A trolley is pushed sideways on small wheels, and this pin carries one of them in its fork. The fork's legs are 8 mm thick with inner faces 52 mm apart and 16.2 mm holes; the wheel's hub is 36 mm wide and has a PTFE-lined bush of 16.08 mm bore. While the trolley is being raised, the fork moves up to 15 mm along the wheel's axis, so the pin must slide through the loaded bush. The wheel carries 2,342 N. It works close to damp concrete, and the wheel must be replaceable with hand tools. Four pins are needed a year.

The bush sets the diameter, so I finish the pin at 15.94 mm over its plating, which leaves 0.14 mm to turn and slide. With the load taken at mid-span between the legs' centres, 60 mm apart, bending is 2,342 × 60 / 4 = 35 N·m, or 88 MPa. C45 bears that easily.

The sliding decides the surface. Hard chrome on the ground pin resists rust and wears the PTFE lining little. It is 0.02 mm thick, so the steel is ground to 15.90 mm before it goes on.

A shoulder or head would only allow removal from one side, so both ends are alike: a groove of 15.2 mm for a standard circlip, 0.2 mm outside the leg. The pin is 78 mm long, which leaves 3.7 mm of steel beyond each groove, and a 1 mm chamfer leads it into the holes. It is turned from bright bar.

The part in build123d (millimetres):

```python
"""Castor pin."""

from functools import cache
from build123d import *

CASTOR_HUB = 36
CASTOR_FLOAT = 16
CASTOR_PIN_D = 16
FORK_GAP = CASTOR_HUB + CASTOR_FLOAT
PIN_PLAY = 0.06
CLIP_D, CLIP_T = 23.9, 1.2  # DIN 471
LUG_T = 8


def outline(points, plane=Plane.XY):
    """A sketch through corners (u, v), or (u, v, radius) where they are round."""
    with BuildSketch(plane) as sketch:
        Polygon(*[p[:2] for p in points], align=None)
        for u, v, r in (p for p in points if len(p) == 3 and p[2]):
            fillet(sketch.vertices().sort_by_distance((u, v, 0))[0], r)
    return sketch.sketch


def turned(profile, mode=Mode.ADD):
    """Revolves (radius, z) corners about z."""
    revolve(outline(profile, Plane.XZ), Axis.Z, mode=mode)


@cache
def make_pin(d, grip, half, groove=CLIP_D, clip=CLIP_T):
    """A pivot pin along z, with DIN 471 grooves outside a grip each side of its middle."""
    r, start = (d - PIN_PLAY) / 2, grip + 0.2
    end = [(r, start), (groove / 2, start), (groove / 2, start + clip + 0.1), (r, start + clip + 0.1), (r, half - 1), (r - 1, half), (0, half)]
    with BuildPart() as pin:
        turned(end + [(x, -z) for x, z in reversed(end)])
    return pin.part


FORK_GRIP = FORK_GAP / 2 + LUG_T

result = make_pin(CASTOR_PIN_D, FORK_GRIP, FORK_GRIP + 5, 15.2, 1)
```
